A servo rotor that runs up to 5000 rpm needs something at each end from which the balancing machine can take metal. It has to correct 7 g mm an end; 1 g mm may remain.

Take the end face of the rotor core as datum. The core is 24.6 across and sits on a 17.02 shaft; its magnets reach from 24.7 to 29.7 across and end at the same face. At the front the part also spaces the core from a 19.5 collar on the shaft, by 3.04 mm. At the rear the rotor passes moulded winding parts that come in to radius 14 from 2.5 mm beyond the face. Both ends take the same part, so we need 100,000 a year.

It is a plain ring, 26.5 outside, 17.1 in the bore and 3.04 thick, blanked from brass strip and tumbled.

Brass is heavy, which keeps the ring small, and it isn't magnetic. The ring covers part of the magnets' end, where steel would short their flux.

The balancer mills a flat on the rim, at most 2.5 deep. That removes 26 mm² of section with a first moment of 310 mm³; times 3.04 mm and 8.5 mg/mm³ it corrects 8 g mm, over the 7 asked.

The outside clears the moulded parts by 0.75 mm. The bore slips over the shaft's seat with 0.08, so the ring can be bonded to the core without a press. Its flat faces set the core's distance from the collar, and the collar bears on 1.2 mm of the ring all round.

The model, in CadQuery:

```python
"""Balance ring. The balancer mills a flat on its rim, 2.5 deep at most, which corrects up to 8 g mm a ring; G2.5 lets 1 g mm remain at each."""

import cadquery as cq

BALANCE_D, BALANCE_BORE, BALANCE_T = 26.5, 17.1, 3.04

result = (
    cq.Workplane("XY")
    .circle(BALANCE_D / 2)
    .circle(BALANCE_BORE / 2)
    .extrude(BALANCE_T)
)
```
